This stub axle carries and drives one front wheel of a 784 kg skid-steered robot. Distances run outward from the machine's centreline.

- Gearbox with hollow shaft, bore 35, keyway 10: from 27.5 to 120.5. Its bearings support the axle at about 74.
- Chain sprocket, bore 35, keyway 10: 123 to 166.5.
- Outer bearing ring, bore 35 with a 2 mm chamfer at its outer end: 166.5 to 209.4, load centre at 184.
- Wheel hub, bore 30 with a 1.1 mm chamfer at its inner end, keyway 8: 328 to 382. A loose sleeve follows to 440, then a washer and an M20 nut.
- Wheel load: 2.4 kN at 390. Torque: 574 N m at peak. Chain pull: 9.4 kN at 136.5.
- It goes in from outside, and may move no more than 0.5 mm endways.
- Mud and rain outside the bearing.
- 80 a year.

The bores step down outward from 35 to 30 mm, yet bearing and wheel both need a stop between them. I leave a collar of full bar size, 41.3 mm, from 209.4 to 328. It seats against the bearing on one side and the hub on the other, and both ends are turned down from it.

At the outer bearing the wheel bends the axle by 2.4 kN × 206 mm = 494 N m, or 117 MPa on 35 mm. Peak torque adds 68 MPa of shear. 42CrMo4 bar, bought hardened and tempered, holds this with reserve for side loads. The shoulder at the bearing has a 2 mm radius, since the bending turns with the axle.

The gearbox key is 80 mm long, the sprocket's and the hub's 50. The hub's is worst: 38.3 kN on 42 × 3 mm gives 304 MPa, if this wheel takes all the torque.

The 30 mm seat ends at 436, 4 mm inside the sleeve's end, so the nut clamps sleeve and hub. A groove near the inner end takes a circlip, with shims to set the end play.

CAD program (CadQuery, mm):

```python
"""Front axle."""

import math
import cadquery as cq

BEVEL = 0.5
FRONT_Y = 390
HUB_IN = -62
HUB_OUT = -8
TUB_Y = 165
SHAFT_D, HUB_BORE, SEAT_PLAY, THREAD_D, THREAD_L = 35, 30, 0.01, 20, 32  # h7 seats: 35 for gearbox, sprocket and bearing, 30 for the wheel; M20 end
FRONT_BAR, REAR_BAR, SHOULDER_R, HUB_ROOT = 41.275, 44.45, 2, 1  # the collar, a larger size that only bounds the groove's cut, and the radii at the roots of the 35 and the 30 seats
AXLE_CLIP_D, AXLE_CLIP_W, AXLE_CLIP_AT = 33, 1.6, 3.5  # groove for DIN 471, 35 x 1.5
KEYS, KEY_L, GEAR_KEY_L = {HUB_BORE: (8, 7, 11, 18.3), SHAFT_D: (10, 8, 12.5, 20.8)}, 50, 80  # DIN 6885 A: width, height, and floor and roof from the axis
CENTRE_DEPTH = 5
CENTRE_R = CENTRE_DEPTH * math.tan(math.radians(30))  # 60 degree centre holes
UCF_RING = 1.5
UCF_HEIGHT = 44.4
COLLAR_Y = TUB_Y + UCF_HEIGHT
SHIM_STACK = 3  # between circlip and gearbox: the stack is picked, from 0 to 6, to suit the frame as welded and coated
FRONT_START = 22 - SHIM_STACK
SLEEVE_END = 440
CHAIN_Y = 136.5
SPROCKET_OUT = TUB_Y + UCF_RING - CHAIN_Y
SPROCKET_KEY, HUB_KEY = CHAIN_Y + SPROCKET_OUT - KEY_L / 2 - 0.5, (HUB_IN + HUB_OUT) / 2  # the keys' middles
GEAR_Y = 74
GEAR_KEY = GEAR_Y - 2
FRONT_KEYS = [(GEAR_KEY, GEAR_KEY_L, SHAFT_D), (SPROCKET_KEY, KEY_L, SHAFT_D), (FRONT_Y + HUB_KEY, KEY_L, HUB_BORE)]  # middle, length, seat


def make_key(middle, length, seat):
    wide, high, floor, _ = KEYS[seat]
    return cq.Workplane("YZ", origin=(floor, 0, middle)).slot2D(length, wide, 90).extrude(high)


# Radius and z along the axle, from its inner end; z = 0 is the machine's centreline.
start, seat_end = FRONT_START, SLEEVE_END - 4
end = seat_end + THREAD_L
shaft, big, hub, thread = (SHAFT_D - SEAT_PLAY) / 2, FRONT_BAR / 2, (HUB_BORE - SEAT_PLAY) / 2, THREAD_D / 2
hub_start = FRONT_Y + HUB_IN

axle = (
    cq.Workplane("XZ")
    .moveTo(0, start + CENTRE_DEPTH)
    .lineTo(CENTRE_R, start)
    .lineTo(shaft - 1.5, start)
    .lineTo(shaft, start + 2.5)
    .lineTo(shaft, COLLAR_Y - SHOULDER_R)
    .tangentArcPoint((SHOULDER_R, SHOULDER_R))
    .lineTo(big - BEVEL, COLLAR_Y)
    .lineTo(big, COLLAR_Y + BEVEL)
    .lineTo(big, hub_start - BEVEL)
    .lineTo(big - BEVEL, hub_start)
    .lineTo(hub + HUB_ROOT, hub_start)
    .tangentArcPoint((-HUB_ROOT, HUB_ROOT))
    .lineTo(hub, seat_end - 1)
    .lineTo(hub - 1, seat_end)
    .lineTo(thread, seat_end)
    .lineTo(thread, end - 2)
    .lineTo(thread - 2, end)
    .lineTo(CENTRE_R, end)
    .lineTo(0, end - CENTRE_DEPTH)
    .close()
    .revolve(360, (0, 0, 0), (0, 1, 0))
)

for middle, length, seat in FRONT_KEYS:
    axle = axle.cut(make_key(middle, length, seat))

clip_groove = (
    cq.Workplane("XY", origin=(0, 0, start + AXLE_CLIP_AT))
    .circle(REAR_BAR / 2)
    .circle(AXLE_CLIP_D / 2)
    .extrude(AXLE_CLIP_W)
)

result = axle.cut(clip_groove)
```
